- Where two wrist links of a robot arm join, eight countersunk M3 screws sit in a ring round a Ø76 mm cylinder. This part covers them.
- Datum: the joint's edge. The screws' centres lie 4.25 mm back from it, and their countersinks are 7.3 mm across.
- The plain Ø76 mm seat runs back 9.2 mm from the edge at its shortest. At three of the four joints the next link turns 1 mm beyond the edge, so nothing may stick out past it.
- It must keep dust and crumbs out of the screw heads, stay put while the arm swings, and come off by hand for service.
- It carries no load. The hall is dry, and the arm is wiped down and may get oily.
- Four joints on each arm, 200 pieces a year.

The countersinks reach from 0.6 to 7.9 mm behind the edge. A band that starts at the edge and is 8 mm wide laps them by only 0.1 mm at the back: cut narrow or seated askew by more than that, it lets dust in. So this one starts at the edge and is 9 mm wide, which laps them by 1.1 mm and still fits the 9.2 mm seat.

It has to hold itself without glue or a clip, which calls for rubber. NBR stands oil. The bore is 75.2 mm for a 76 mm seat: about 1% of stretch, enough to grip a part that carries nothing and little enough to peel off by hand. The wall is 1.4 mm.

The section is a plain rectangle, so no mould is needed for each piece. A sleeve is cured on a mandrel, which sets the bore, and bands are cut from it to width.

The model, in FreeCAD:

```python
"""Small seam band."""

import FreeCAD as App
import Part
from FreeCAD import Vector

BAND_T = 1
BAND_STRETCH = 0.01
SMALL = dict(r=39, band=9)


def sleeve(inner, outer, low, high):
    base = Vector(0, 0, low)
    return Part.makeCylinder(outer, high - low, base).cut(Part.makeCylinder(inner, high - low, base))


def band_size(seat):
    """Outer radius and wall of a rubber band, before it is stretched over its seat."""
    return seat + BAND_T, round(BAND_T + BAND_STRETCH * seat, 1)


seat = SMALL["r"] - BAND_T
width = SMALL["band"]

outer, wall = band_size(seat)

result = sleeve(outer - wall, outer, -width, 0)
Part.show(result)
```
